A motor's spring brake presses on a lining ring, 68 × 58 × 2 mm, which this rotating part must carry, back with 44 N and 0.48 N m, and cool with moving air at up to 1,800 rpm. Taking the lining's back face as zero, the 6.97 mm shaft has two flats, 0.4 mm deep and 90° apart, at 7.2 to 13.2 mm; there it steps down to an M6 thread that ends at 23.2 mm, and a 7 mm high nut on it sets the part's place. Three fixed 3 mm pins on a 14.2 mm radius reach to 1.7 mm, and come 1.2 mm nearer as the lining wears; the cover leaves 36 mm radius. Yearly need: 6,000.

Disc, hub and fan are one casting in A380; the lining's seat and the bore are then turned in one holding, so the lining runs true.

The disc is 68.6 mm across and 2.2 mm thick. A 0.8 mm high pilot centres the lining. Between 7.5 and 17 mm radius the disc is dished 3.5 mm deep. The pins reach 1.7 + 1.2 = 2.9 mm when the lining is worn, so 0.6 mm stays free.

The hub reaches back to 15 mm, past the shaft's step at 13.2 mm, so the nut bears on the hub and takes the 44 N. Two M4 set screws at 11 mm stand over the flats and carry only the torque: 0.48/0.0031 = 155 N at the flats. The 7 mm bore slides on the shaft, which lets the nut adjust it.

Eight straight vanes move air equally well in both directions and stiffen the disc.

The model, in build123d:

```python
"""Fan disc."""

import math
from build123d import *

def tan(degrees):
    return math.tan(math.radians(degrees))


LEAD_IN = 0.3
TAIL_D = 7
ROOT_R = 0.6
LINING_ID = 58
DISC_D, DISC_T, DISC_PILOT, DISC_HUB_D, DISC_L, DISC_SCREW_Z = 68.6, 2.2, 0.8, 17, 15, 11
DISH_INNER_R, DISH_OUTER_R, DISH_DEPTH = 7.5, 17, 3.5  # clears the guide pins until the lining is worn out
DISC_PILOT_R, FAN_SCREW_ANGLES = LINING_ID / 2 - 0.15, (0, 90)
VANES, VANE_T, VANE_H, VANE_R = 8, 1.8, 6, 32.5
UP = (Align.CENTER, Align.CENTER, Align.MIN)


def section(points):
    """Half a turned piece, from (radius, z) corners."""
    with BuildSketch(Plane.XZ) as half:
        Polygon(*points, align=None)
    return half.sketch


def hole_section(d, mouth, floor, edge=LEAD_IN):
    """Half a bore with its lead-in, from z = mouth to z = floor."""
    way = math.copysign(edge, floor - mouth)
    return section([(0, mouth), (d / 2 + edge, mouth), (d / 2, mouth + way), (d / 2, floor), (0, floor)])


def bore(d, mouth, floor, edge=LEAD_IN):
    with BuildPart() as tool:
        revolve(hole_section(d, mouth, floor, edge), Axis.Z)
    return tool.part


def inside_corners(part, radii, heights):
    """The edges at which two faces meet in a sharp hollow, between those radii and heights."""
    normals = {}
    for face in part.faces():
        for edge in face.edges():
            normals.setdefault(edge, []).append(face.normal_at(edge @ 0.5))
    hollow = lambda edge, a, b: a.get_angle(b) > 20 and part.is_inside(edge @ 0.5 + (a - b).normalized() * 0.05)
    within = lambda p: radii[0] < math.hypot(p.X, p.Y) < radii[1] and heights[0] < p.Z < heights[1]
    return [edge for edge, pair in normals.items() if len(pair) == 2 and within(edge @ 0.5) and hollow(edge, *pair)]


def fan_body(stock=0.0):
    """Dished disc, hub and vanes; stock lies on the lining's seat."""
    hub, pilot, face, crown = DISC_HUB_D / 2, DISC_PILOT_R, -DISC_PILOT - stock, DISH_DEPTH + DISC_T
    deep = DISH_DEPTH - face
    dish = [(DISH_INNER_R - deep * tan(5), face), (DISH_INNER_R, DISH_DEPTH), (DISH_OUTER_R, DISH_DEPTH), (DISH_OUTER_R + deep * tan(25), face)]
    front = [(0, face), (pilot + stock, face), (pilot + 1.1 * stock, -stock), (DISC_D / 2, -stock)]
    back = [(DISC_D / 2 - 0.1, DISC_T), (DISH_OUTER_R + 3.5, DISC_T), (DISH_OUTER_R + 1.5, crown), (hub + 0.3, crown), (hub, DISC_L), (0, DISC_L)]
    with BuildPart() as fan:
        revolve(section([*front, *back]), Axis.Z)
        with BuildSketch(Plane.XY.offset(DISC_T - 0.5)):
            with PolarLocations((hub + VANE_R) / 2 - 1, VANES, start_angle=180 / VANES):
                RectangleRounded(VANE_R - hub + 2, VANE_T + 0.4, 0.8)
        extrude(amount=VANE_H + 0.5, taper=2)
        revolve(section(dish), Axis.Z, mode=Mode.SUBTRACT)
        fillet(inside_corners(fan.part, (0, DISC_D / 2), (1, DISC_L)), ROOT_R)
    return fan.part


with BuildPart() as fan:
    add(fan_body())
    add(bore(TAIL_D, -DISC_PILOT, DISC_L), mode=Mode.SUBTRACT)
    with Locations(*[Rot(0, 0, angle) * Pos(0, 0, DISC_SCREW_Z) * Rot(0, 90, 0) for angle in FAN_SCREW_ANGLES]):
        Cylinder(4 / 2, DISC_HUB_D, align=UP, mode=Mode.SUBTRACT)

result = fan.part
```
